- Outer shell of a bench tube heater; carries everything else. Datum: bench under its middle; y back, z up.
- Heated block (100 °C), centre y 37, top z 102: 79×49, below that 77×47. Spills stay round it.
- Heater plate's gasket, 84×54 outside, 77×47 inside, seals that space at z 66.
- M3 fixings: (±38,0), (±46,69) at z 46; (±47,−52) at z 9.5.
- Panel centre (0,−32.5,70.5), tilted 36°: film 85 wide, y 21 to −48.5; pane 67×13.6×1; keys (−18,−13.5), (−32.5,−24.5), (−3.5,−24.5), (−18,−35.5), (12.5,−18), (30.5,−18); board 9.3 below, screws (±26,15), (2,−17), (±33,−38).
- Lid 90×62 rests at z 97.5, opens 108°; 2.5 pin at y 72, z 96; knuckles x −35.5…−22, 7…20.5, 33…42.5.
- Rear: switch 19×12.7 at x 31.5, z 17.5; socket 9×11 at x 0, from z 11.
- Outside ≤65 °C; 15 W leaves by air; ethanol wipes.
- 3,000 yearly.

A wall beside a 100 °C block rules out ABS, which softens near there, so the shell is moulded in flame-retardant polycarbonate with 2.5 mm outer walls.

The block's bay narrows from 80.6 x 50.6 mm at the mouth to 77.6 x 47.6 mm at the gasket. That centres the block at its foot and leaves air round it higher up. The bay's wall is 1.6 mm; a separate 2 mm collar stands about 2 to 3 mm outside it, to keep the touched surface cooler. Nine slots a side, 3 x 31 mm, let the warm air out.

The rear notches run open to the rim, so switch and socket enter from below and the mould needs no slide there. Each key gets a dish 15 mm across and 0.7 mm deep, into which the film can sink.

The board's posts end parallel to the sloped panel. Their 1.9 mm pilots lie at 36° to the mould's pull and are drilled afterwards. Sills behind the collar stop the lid at 108°.

CAD program (CadQuery, mm):

```python
"""Housing."""

import math
import cadquery as cq

WIDTH, FRONT, REAR, RIM, DECK = 110, -77, 78, 4, 90
WIDEST_Y, NARROWING = -60, 0.5  # the sides close in toward the rear
WALL = 2.5
NOSE_W, NOSE_R, FRONT_R, REAR_R, CORNER_R, BLEND_R, EDGE_R = 95, 8, 280, 600, 5, 30, 2
DRAFT, SIDE_DRAFT, FRONT_DRAFT, REAR_DRAFT = 1, 2, 3.5, 0.75
SWEEP_Y, SWEEP_Z, SWEEP_R, SWEEP_SLOPE = 73, -70, 153.5, 50  # the shoulders are a cone about this axis
VENTS, VENT_PITCH, VENT_W, VENT_H, VENT_Y, VENT_Z = 9, 7.25, 3, 31, 32.5, 45
SWITCH_X, SWITCH_Z, SWITCH_W, SWITCH_H, PAD_Y = 31.5, 17.5, 19, 12.7, 79  # KCD1 rocker, cut-out 19.2 x 13.2
JACK_W = 9
JACK_H = 11
SLOPE = 36
PANEL = cq.Plane(cq.Location((0, -32.5, 70.5), (SLOPE, 0, 0)))
OVERLAY_W = 85
OVERLAY_TOP = 21
OVERLAY_FOOT = -48.5
OVERLAY_ARC = 220
RECESS = 0.2
WINDOW, PANE = (63, 11), (67, 13.6, 1)
LEDGE = RECESS + PANE[2]  # a pane backs the film over the display
KEYS = {"up": (-18, -13.5), "left": (-32.5, -24.5), "right": (-3.5, -24.5), "down": (-18, -35.5), "program": (12.5, -18), "start": (30.5, -18)}
KEY_HOLE = 5.5
KEY_H = 9
KEY_GAP = 0.1
DISH_D, DISH_DEPTH = 15, 0.7  # under each key lies a dish, into which the film sinks with 1.5 N
BLOCK_Y, STEP, TOP = 37, 97.5, 102
COLLAR, LIP, MOUTH = (91, 63, 3.5), (85, 57, 2), (80.6, 50.6, 2.8)  # length, width, corner radius
COLLAR_WALL, BAY_WALL = 2, 1.6  # with the air between them, they keep the collar under 60 C
LID = (90, 62, 3)
LID_OPEN = 108
HINGE_Y = 72
HINGE_Z = 96
BARREL_R = 3
PLAY = 0.3
KNUCKLES = [(-35.5, -22), (7, 20.5), (33, 42.5)]
LUGS = [(a + PLAY, b - PLAY) for a, (b, _) in zip([-LID[0] / 2 - PLAY] + [k[1] for k in KNUCKLES], KNUCKLES)]
PIN_FREE = 2.7
BLOCK_H = 34
WAIST = (77, 47, 1)
PLATE_H = 10
FLANGE_H = 6
GASKET_GAP = 2
STANDOFF_H = 12
SHEET = 1.5
PLATE_Z = TOP - BLOCK_H - PLATE_H
BAY_Z = PLATE_Z + FLANGE_H + GASKET_GAP
BOSS_Z = PLATE_Z - STANDOFF_H
CARRIER_Z = BOSS_Z - SHEET
INSERT_D = 4
BOSS_D = 7.6
POST_D = 5
PILOT_PC, PILOT_L = 1.9, 6  # polycarbonate cracks round a tighter one
FRONT_BOSSES, MID_BOSSES, REAR_BOSSES = ([(-x, y), (x, y)] for x, y in ((47, -52), (38, 0), (46, 69)))
PILLAR_L = 35
SEAT_Z = CARRIER_Z - PILLAR_L
PCB = 1.6
BOARD_DEPTH = KEY_H + KEY_GAP + RECESS
CONTROL_HOLES = [(-26, 15), (26, 15), (2, -17), (-33, -38), (33, -38)]
INLET_Z = 9.4
cos, tan = (lambda a, f=f: f(math.radians(a)) for f in (math.cos, math.tan))


def panel(offset):
    """A workplane parallel to the sloped panel."""
    return cq.Workplane(PANEL).workplane(offset=offset)


def rounded(length, width, radius, at=(0, 0, 0)):
    return cq.Sketch().rect(length, width).vertices().fillet(radius).moved(cq.Location(at))


def standing(width, height, angle):
    """A trapezoid whose foot is centred on the origin."""
    return cq.Sketch().push([(0, height / 2)]).trapezoid(width, height, angle).reset()


def tapered(size, z0, z1, y=0, inset=0, taper=DRAFT):
    """A rounded, drafted prism that has its size at z0."""
    outline = rounded(size[0] - 2 * inset, size[1] - 2 * inset, max(size[2] - inset, 1))
    return cq.Workplane("XY", origin=(0, y, z0)).placeSketch(outline).extrude(z1 - z0, taper=taper)


def plan(width, side_draft, inset, rear=REAR, narrowing=0):
    """Flat sides between a bowed front and a bowed rear, each with its own draft."""
    outline = cq.Sketch().trapezoid(width - 2 * inset + 2 * (WIDEST_Y + 100) * tan(narrowing), 200, 90 - narrowing)
    p = cq.Workplane("XY", origin=(0, 0, RIM)).placeSketch(outline).extrude(DECK - RIM - inset, taper=side_draft)
    for y, r, lean in ((FRONT + FRONT_R, FRONT_R, FRONT_DRAFT), (rear - REAR_R, REAR_R, REAR_DRAFT)):
        p = p.intersect(cq.Solid.makeCone(r - inset + tan(lean), r - inset - 99 * tan(lean), 100, cq.Vector(0, y, RIM - 1)))
    return p


def body(inset=0):
    """The sloped nose and the two swept shoulders; with an inset, the room inside them."""
    upright = lambda e: e.BoundingBox().zlen > 20 and e.BoundingBox().ylen < 10
    nose = (
        plan(NOSE_W, DRAFT, inset, rear=60)
        .cut(panel(-inset).rect(400, 400).extrude(200))
        .edges().filter(lambda e: upright(e) and e.Center().y < 0).fillet(NOSE_R - inset)
        .faces(">Z").edges("<Y").fillet(BLEND_R - inset)
    )
    if not inset:
        tops = nose.faces().filter(lambda f: f.normalAt().z > 0.5)
        nose = tops.edges("not |X").filter(lambda e: e.Center().y < 50).fillet(EDGE_R)

    p = (
        plan(WIDTH, SIDE_DRAFT, inset, narrowing=NARROWING)
        .edges().filter(lambda e: upright(e) and e.Center().y > 0).fillet(CORNER_R - inset)
    )
    if not inset:
        p = p.faces(">Z").edges().filter(lambda e: e.Center().y > -50).fillet(0.5)
    reach = lambda x: SWEEP_R + (WIDTH / 2 - abs(x)) * tan(SWEEP_SLOPE) - inset / cos(SWEEP_SLOPE)
    sweep = (
        cq.Workplane("XY", origin=(0, SWEEP_Y, SWEEP_Z))
        .polyline([(-60, 0), (60, 0)] + [(x, reach(x)) for x in (60, 45 - inset, inset - 45, -60)])
        .close()
        .revolve(360, (0, 0, 0), (1, 0, 0))
    )
    return p.intersect(sweep).union(nose)


def overlay_outline(grow=0):
    return (
        cq.Sketch()
        .push([(0, OVERLAY_TOP + grow - 50)]).rect(OVERLAY_W + 2 * grow, 100).reset()
        .push([(0, OVERLAY_FOOT + OVERLAY_ARC)]).circle(OVERLAY_ARC + grow, mode="i").reset()
        .vertices("<Y").fillet(8 + grow).reset()
        .vertices(">Y").fillet(3 + grow).reset()
    )


def lug(x0, x1):
    step = STEP - HINGE_Z
    profile = (
        cq.Sketch()
        .polygon([(-5, -7.5), (BARREL_R, -7.5), (BARREL_R - 0.1, BARREL_R), (0.1 - BARREL_R, BARREL_R), (-BARREL_R - 0.1, step), (-5, step), (-5, -7.5)])
        .vertices(cq.selectors.NearestToPointSelector((BARREL_R, BARREL_R, 0))).fillet(2.5).reset()
        .vertices(cq.selectors.NearestToPointSelector((-BARREL_R, BARREL_R, 0))).fillet(1.2).reset()
    )
    sides = (
        cq.Workplane("XZ", origin=((x0 + x1) / 2, HINGE_Y, DECK - 2))
        .placeSketch(standing(x1 - x0, 12, 89.4))
        .extrude(10, both=True)
    )
    return cq.Workplane("YZ", origin=(x0, HINGE_Y, HINGE_Z)).placeSketch(profile).extrude(x1 - x0).intersect(sides)


def bay(wall=0):
    """The block's bay, which narrows from the mouth until it centres block and plate; with a wall, its outside."""
    lean = math.degrees(math.atan2((MOUTH[0] - WAIST[0]) / 2 - PLAY, TOP - BAY_Z))
    return (
        tapered(MOUTH, 0, TOP - BAY_Z, inset=-wall, taper=lean)
        .rotate((0, 0, 0), (1, 0, 0), 180)
        .translate((0, BLOCK_Y, TOP))
    )


def housing_skin():
    """The housing as a solid: body, stepped collar round the bay, hinge lugs and the switch's pad."""
    p = (
        body()
        .union(tapered(COLLAR, DECK - 1, STEP, BLOCK_Y))
        .union(tapered(LIP, STEP, TOP, BLOCK_Y, taper=3 * DRAFT))
        .cut(bay())
    )
    for x0, x1 in LUGS:
        p = p.union(lug(x0, x1))
    for x0, x1 in KNUCKLES:  # sills that stop the lid's heels
        length = x1 - x0 + (2 if x1 < LUGS[-1][1] else 1) * (PLAY + 0.2)
        p = p.union(
            cq.Workplane("XY", origin=(x0 - PLAY - 0.2, HINGE_Y + BARREL_R * cos(LID_OPEN) - 4, DECK - 1))
            .box(length, 4, HINGE_Z - BARREL_R - PLAY - DECK + 1, centered=False)
        )
    pad = standing(24.6, 22.5, 90 - DRAFT).vertices(">Y").fillet(1.2).reset()
    p = p.union(cq.Workplane("XZ", origin=(SWITCH_X, PAD_Y, RIM)).placeSketch(pad).extrude(4))

    # the overlay's recess, whose sides follow the mould's pull
    flare = tan(SLOPE + 2 * DRAFT)
    p = p.cut(
        panel(-RECESS)
        .placeSketch(
            overlay_outline(0.2),
            overlay_outline(0.2 + 2 * RECESS * flare).moved(cq.Location((0, 0, 2 * RECESS))),
        )
        .loft(ruled=True)
    )
    # the pane's bed
    length, width, grow = PANE[0] + 0.4, PANE[1] + 0.4, LEDGE * flare
    p = p.cut(
        panel(-LEDGE)
        .placeSketch(
            rounded(length, width, 1),
            rounded(length + 2 * grow, width + 2 * grow, 1 + grow, (0, 0, LEDGE)),
        )
        .loft(ruled=True)
    )
    # dishes
    dish = cq.Solid.makeCone(DISH_D / 2 - DISH_DEPTH, DISH_D / 2, DISH_DEPTH, cq.Vector(0, 0, -DISH_DEPTH))
    for x, y in KEYS.values():
        p = p.cut(dish.moved(PANEL.location * cq.Location((x, y, -RECESS))))
    return p


def boss(x, y, z, run=0):
    """A cored boss for an insert, which may run on into the side wall and the rear wall."""
    size, radius, grow = BOSS_D + run, BOSS_D / 2 - 0.3, (DECK - z) * tan(0.5)
    return (
        cq.Workplane("XY", origin=(x + math.copysign(run / 2, x), y + run / 2, z))
        .placeSketch(
            rounded(size, size, radius),
            rounded(size + 2 * grow, size + 2 * grow, radius + grow, (0, 0, DECK - z)),
        )
        .loft(ruled=True)
        .cut(cq.Workplane("XY", origin=(x, y, z)).circle(INSERT_D / 2).extrude(6))
        .cut(cq.Solid.makeCone(INSERT_D / 2, INSERT_D / 2 - 0.4, 40, cq.Vector(x, y, z + 6)))
    )


def housing_room():
    """All that is hollow from below: the inside less its bosses and the bay, and the two notches."""
    p = body(WALL)
    for bosses, z, run in ((FRONT_BOSSES, SEAT_Z, 0), (MID_BOSSES, BOSS_Z, 0), (REAR_BOSSES, BOSS_Z, BOSS_D)):
        for x, y in bosses:
            p = p.cut(boss(x, y, z, run))
    lean = (BOARD_DEPTH - 2) * tan(SLOPE + DRAFT)
    for x, y in CONTROL_HOLES:  # the board's posts, whose upper side follows the mould's pull
        p = p.cut(
            panel(-BOARD_DEPTH)
            .placeSketch(
                rounded(POST_D - 0.4, POST_D, 1.5, (x, y, 0)),
                rounded(POST_D, POST_D + lean, 1.5, (x, y + lean / 2, BOARD_DEPTH - 2)),
            )
            .loft(ruled=True)
        )
    p = p.union(tapered(COLLAR, DECK - 4, STEP - COLLAR_WALL, BLOCK_Y, inset=COLLAR_WALL))
    for x0, x1 in LUGS:  # the lugs are cored out
        core = tapered((x1 - x0 - 6, 8, 1), DECK - 4, HINGE_Z - BARREL_R - 0.5)
        p = p.union(core.translate(((x0 + x1) / 2, HINGE_Y - 3.5, 0)))
    p = p.cut(bay(BAY_WALL))
    switch_h, jack_h = SWITCH_Z + SWITCH_H / 2 + 0.25 - RIM, INLET_Z + PCB + JACK_H + 0.5 - RIM
    for x, y, w, h in ((SWITCH_X, PAD_Y + 1, SWITCH_W + 0.6, switch_h), (SWITCH_X, PAD_Y - 2, SWITCH_W + 2.4, switch_h), (0, REAR + 1, JACK_W + 1.4, jack_h)):
        p = p.union(cq.Workplane("XZ", origin=(x, y, RIM)).placeSketch(standing(w, h, 89.4)).extrude(6))
    return p


def vents(side):
    return (
        cq.Workplane("YZ", origin=(side * (WIDTH / 2 - 7), VENT_Y, VENT_Z))
        .rarray(VENT_PITCH, 1, VENTS, 1)
        .slot2D(VENT_H, VENT_W, 90)
        .extrude(side * 12)
    )


def panel_openings():
    window = panel(-LEDGE).placeSketch(rounded(*WINDOW, 1)).extrude(-WALL)
    holes = panel(-RECESS - DISH_DEPTH).pushPoints(list(KEYS.values())).circle(KEY_HOLE / 2).extrude(-WALL)
    return window.union(holes)


def pin_bore(x0, x1, d=PIN_FREE):
    return cq.Workplane("YZ", origin=(x0, HINGE_Y, HINGE_Z)).circle(d / 2).extrude(x1 - x0)


result = (
    housing_skin()
    .cut(housing_room())
    .cut(vents(1))
    .cut(panel_openings())
    .cut(vents(-1))  # the left side's slots
    .cut(pin_bore(-WIDTH / 2, WIDTH / 2))
    .cut(panel(-BOARD_DEPTH).pushPoints(CONTROL_HOLES).circle(PILOT_PC / 2).extrude(PILOT_L))  # pilots
)
```
